In an optical instrument a line camera looks straight down at a slit about 250 mm below. The part holds the camera on an upright 8 mm plate. 200 are needed a year.

Datum: the plate's face, the optical axis's line on it, and the height of the camera's seat.
- Optical axis: 38 mm in front of the plate.
- Camera: 48 x 48 mm, seated on its lens side, with four M3 threads, 6 deep, on a 38 mm square about the axis. With its objective it weighs 280 g.
- Objective: 32 mm across, hanging below the seat.
- The plate has 4.5 mm holes at ±12, 5 below and 19 above the seat, and 3.05 mm holes for dowels at ±20, 7 above.
- The camera must slide at least 0.5 mm each way for aiming, then stay put.
- It must stay square to the plate, and stray light should not be reflected.

Squareness matters more than strength here, since 280 g at 38 mm is only about 0.1 N m. A plain 10 mm shelf would touch the plate over 10 mm of height. I add a heel 12 thick and 25 high, so the contact is 35 mm tall and the same surface error tilts the camera 3.5 times less. The heel ends 2 mm short of the camera body.

The part is milled from one block of 6061 and anodised black. Four M4 threads in the back take screws through the plate, in two rows 24 mm apart. Two reamed seats hold 3 mm dowels that return the shelf to its place.

A 34 mm hole clears the objective by 1 mm all round. The camera's M3 screws pass 4.5 mm holes, which gives 0.75 mm of slide each way, and washers bridge the holes when it is clamped.

The part in FreeCAD (millimetres):

```python
"""Camera shelf."""

import FreeCAD as App
import Part
from FreeCAD import Vector

X, Z = Vector(1, 0, 0), Vector(0, 0, 1)
BOTH = (-1, 1)
PITCH = {2.5: 0.45, 3: 0.5, 4: 0.7, 5: 0.8, 6: 1}
DOWEL_DEEP = 6
DOWEL_SEAT = 2.98
REACH = 38
MOUNT_T = 10
SHELF_HALF, HEEL_T, HEEL_H, HEEL_THREAD = 25, 12, 25, 13.5  # the tall heel keeps the camera square to the plate
SHELF_SCREWS, SHELF_DOWELS = [(s * 12, z) for s in BOTH for z in (-5, 19)], [(s * 20, 7) for s in BOTH]
CAMERA_SCREWS = [(REACH + a * 19, b * 19) for a in BOTH for b in BOTH]
AIM_HOLE = 4.5  # the camera is slid until the slit lies on its sensor, then clamped


def block(x0, x1, y0, y1, z0, z1):
    return Part.makeBox(x1 - x0, y1 - y0, z1 - z0, Vector(x0, y0, z0))


def holes(points, way, d, depth):
    return [Part.makeCylinder(d / 2, depth, Vector(*p), way) for p in points]


def tapped(points, way, d, depth):
    """Threads, drilled two pitches deeper: blind in the shelf, right through the heel."""
    return holes(points, way, d, depth) + holes(points, way, d - PITCH[d], depth + 2 * PITCH[d])


def reamed(point, way, d, depth):
    """A blind fit, drilled a little deeper."""
    return holes([point], way, d, depth) + holes([point], way, round(d - 0.15, 1), depth + 0.5)


def dowel_seats(places):
    """In a face that lies on the optical plate."""
    seats = []
    for y, z in places:
        seats += reamed((0, y, z), X, DOWEL_SEAT, DOWEL_DEEP)
    return seats


def mount_bar(half, length):
    bar = block(0, length, -half, half, -MOUNT_T, 0)
    corners = [
        e for e in bar.Edges
        if abs(e.CenterOfMass.x - length) < 1e-3 and abs(abs(e.CenterOfMass.y) - half) < 1e-3
    ]
    return bar.makeFillet(4, corners)


shelf = mount_bar(SHELF_HALF, REACH + SHELF_HALF)
shelf = shelf.fuse(block(0, HEEL_T, -SHELF_HALF, SHELF_HALF, 0, HEEL_H)).removeSplitter()

cuts = holes([(REACH, 0, 0)], -Z, 34, MOUNT_T)
cuts += holes([(x, y, 0) for x, y in CAMERA_SCREWS], -Z, AIM_HOLE, MOUNT_T)
cuts += tapped([(0, y, z) for y, z in SHELF_SCREWS], X, 4, HEEL_THREAD)
cuts += dowel_seats(SHELF_DOWELS)
for tool in cuts:
    shelf = shelf.cut(tool)

result = shelf.removeSplitter()
Part.show(result)
```
